Pump rotor for a pool robot. It lifts filtered water through a vertical duct and out of the top, at least 12 m³/h against about 3 kPa.

Datum: the step on the motor shaft where its flat begins, upward positive.
- Shaft: 8 mm, 7 mm across the flat, ending at 18 mm, with an M3 thread in its end for a 10 mm screw and a 6 mm toothed washer.
- Duct bore: 66 mm near the rotor, narrowing to 65 mm at 44 mm.
- A seal carrier ends 3 mm below the datum. Keep everything under 40 mm.
- Motor: 2,800 rpm, 0.2 N m rated, 0.28 N m peak, anticlockwise seen from above.
- Hair, grit and small leaves get through at times. Chlorinated water.
- Replaceable with one screwdriver. 30,000 needed a year.

The flow sets the pitch. At 60 mm a turn and 2,800 rpm the blades advance 2.8 m/s; over 28 cm² between hub and tip that is 28 m³/h without slip. The 12 asked for leaves more than half for slip and back pressure.

Three blades, 62 mm across, leave about 2 mm to the duct, so grit passes without jamming. Each covers 90° of the circle. Seen along the shaft, none overlaps the next, so two mould halves can part straight along the axis. A hub widest at half height would hinder them: the blades cross it from about 5 to 21 mm, which would leave undercuts of up to 0.14 mm at the blades' ends. So the hub narrows by 0.5° both upward and downward from the parting line, which follows each blade down and climbs steeply to the next one's high end. In these gaps the part of the hub under the line stands up to 0.4 mm proud of the part above it; this step releases with the halves. The blades thin from about 3.5 mm at the hub to 1.6 mm at the tip, measured along the shaft.

Glass-filled PP is stiff enough for thin blades and resists pool chlorine.

The hub is 24 mm long and 15 to 16 mm thick. Its bore has the shaft's flat, which carries the torque, and the thrust, about 9 N (3 kPa on 62 mm), pushes it down onto the shaft's end, which meets the bore's floor at 18 mm; the bore's 9 mm lead-in clears the step. The screw sits in a counterbore and only keeps it from lifting.

CAD program (build123d, mm):

```python
"""Propeller."""

import math
from build123d import *

WALL = 2.5
SHAFT_D = 8
SHAFT_FLAT = 7
PUMP_SHAFT_TOP = 169
PROP_Z, PROP_D, PROP_HUB, PROP_L, PROP_PITCH, BLADE_SPAN = 151, 62, 19, 24, 60, 96


def slope(degrees):
    return math.tan(math.radians(degrees))


def polar(r, degrees, centre=(0, 0)):
    return (centre[0] + r * math.cos(math.radians(degrees)), centre[1] + r * math.sin(math.radians(degrees)))


def peg(start, end, d, draft=1.0):
    """A round boss or pin, d across at its start, narrowing toward its end by the draft."""
    way = Vector(end) - Vector(start)
    plane = Plane(start, z_dir=way)
    return Solid.make_cone(d / 2, d / 2 - way.length * slope(draft), way.length, plane) if draft else Solid.make_cylinder(d / 2, way.length, plane)


def grown(points, by):
    """A polygon with every side moved outward."""
    turn = math.copysign(1, sum(a[0] * b[1] - b[0] * a[1] for a, b in zip(points, points[1:] + points[:1])))
    moved = []
    for before, here, after in zip(points[-1:] + points[:-1], points, points[1:] + points[:1]):
        n1, n2 = (Vector(b[1] - a[1], a[0] - b[0]).normalized() * turn for a, b in ((before, here), (here, after)))
        shift = (n1 + n2) * (by / (1 + n1.dot(n2)))
        moved.append((here[0] + shift.X, here[1] + shift.Y, *here[2:]))
    return moved


def point(axis, at, u, v):
    """Across x the two sizes are (y, z), across y (x, z), across z (x, y)."""
    return Vector({"x": (at, u, v), "y": (u, at, v), "z": (u, v, at)}[axis])


def contour(axis, at, points):
    """A polygon across an axis; a corner with a third number is rounded by that radius."""
    spots, bends = [point(axis, at, *p[:2]) for p in points], []
    for before, here, after, corner in zip(spots[-1:] + spots[:-1], spots, spots[1:] + spots[:1], points):
        a, b = (before - here).normalized(), (after - here).normalized()
        half = math.radians(a.get_angle(b)) / 2
        bends.append([p for r in corner[2:] for p in (here + a * (r / math.tan(half)), here + (a + b).normalized() * (r / math.sin(half) - r), here + b * (r / math.tan(half)))] or [here])
    return Wire([e for a, b in zip(bends, bends[1:] + bends[:1]) for e in ([Edge.make_three_point_arc(*a)] if a[1:] else []) + [Edge.make_line(a[-1], b[0])]])


def prism(axis, span, points, draft=0.0):
    """A polygon drawn along an axis; with draft it narrows from the first end of the span to the second."""
    points = list(points)
    first = contour(axis, span[0], points)
    if not draft:
        return Solid.extrude(Face(first), point(axis, span[1] - span[0], 0, 0))
    last = contour(axis, span[1], grown(points, -abs(span[1] - span[0]) * slope(draft)))
    return Solid.make_loft([first, last], ruled=True)


def rounded(axis, at, u, v, r):
    """A rectangle with round corners."""
    (u0, u1), (v0, v1) = sorted(u), sorted(v)
    centres = [(u1 - r, v1 - r), (u0 + r, v1 - r), (u0 + r, v0 + r), (u1 - r, v0 + r)]
    arcs = [[point(axis, at, *polar(r, 90 * k + a, c)) for a in (0, 45, 90)] for k, c in enumerate(centres)]
    return Wire([e for a, b in zip(arcs, arcs[1:] + arcs[:1]) for e in (Edge.make_three_point_arc(*a), Edge.make_line(a[2], b[0]))])


def block(x, y, z, draft=0.0, axis="z", r=0.0):
    """A box between these limits; with draft it narrows from the first limit on the axis to the second; r rounds the edges along the axis."""
    span, u, v = {"x": (x, y, z), "y": (y, x, z), "z": (z, x, y)}[axis]
    (u0, u1), (v0, v1) = sorted(u), sorted(v)
    if not r:
        return prism(axis, span, [(u0, v0), (u1, v0), (u1, v1), (u0, v1)], draft)
    if not draft:
        return Solid.extrude(Face(rounded(axis, span[0], u, v, r)), point(axis, span[1] - span[0], 0, 0))
    d = abs(span[1] - span[0]) * slope(draft)
    return Solid.make_loft([rounded(axis, span[0], u, v, r), rounded(axis, span[1], (u0 + d, u1 - d), (v0 + d, v1 - d), max(r - d, 0.3))], ruled=True)


def spun(shape, degrees):
    return shape.rotate(Axis.Z, degrees)


def d_shaft(low, high, play=0.0, draft=0.0):
    """A motor shaft's end or the bore for it, its flat toward x; the play is that at its upper end."""
    play += (high - low) * slope(draft)
    return peg((0, 0, low), (0, 0, high), SHAFT_D + 2 * play, draft) & block((-9, SHAFT_FLAT - SHAFT_D / 2 + play), (-9, 9), (low, high), draft)


def blade(angle, inner, outer, under, over, wider=0.0):
    """A stretch of screw surface between two radii, from under it to over it; the propeller turns anticlockwise seen from above."""
    wires = []
    for k in range(7):
        a = (k / 6 - 0.5) * (BLADE_SPAN + wider)
        z = PROP_L / 2 + 1 - a * PROP_PITCH / 360
        wires.append(Wire.make_polygon([(*polar(r, angle + a), z + dz) for r, dz in ((inner, under[0]), (outer, under[1]), (outer, over[1]), (inner, over[0]))]))
    return Solid.make_loft(wires)


def under_parting():
    """The room of the mould's lower half at the hub; its upper edge runs down inside each blade's root and climbs steeply to the next blade."""
    room = prism("x", (-2, 10), [(-8.4, -1), (-5.8, 20.8), (10.4, -1)])
    return room.fuse(spun(room, 120), spun(room, 240))


seat = PUMP_SHAFT_TOP - PROP_Z
with BuildPart() as propeller:
    with BuildSketch() as plan:
        Polygon((0, 0), polar(50, -BLADE_SPAN / 2 + 3), (60, 0), polar(50, BLADE_SPAN / 2 - 3), align=None)
        Circle(PROP_D / 2, mode=Mode.INTERSECT)
        fillet([v for v in plan.vertices() if v.X > 5], 7)
    extrude(amount=PROP_L)
    add(blade(0, 5, PROP_D / 2 + 2, (-1.9, -0.7), (1.9, 0.7)), mode=Mode.INTERSECT)
    add([spun(propeller.part, a) for a in (120, 240)])
    # the hub narrows upward above the parting line and downward below it
    add([peg((0, 0, 0), (0, 0, PROP_L), PROP_HUB - 3.5, 0.5), peg((0, 0, PROP_L), (0, 0, 0), PROP_HUB - 3, 0.5) & under_parting()])
    add([d_shaft(0, seat, 0.02, 0.6), peg((0, 0, 0), (0, 0, 0.5), SHAFT_D + 1, 45), peg((0, 0, seat), (0, 0, PROP_L), 3.4, 0), peg((0, 0, PROP_L), (0, 0, seat + WALL), 9.4)], mode=Mode.SUBTRACT)

result = propeller.part
```
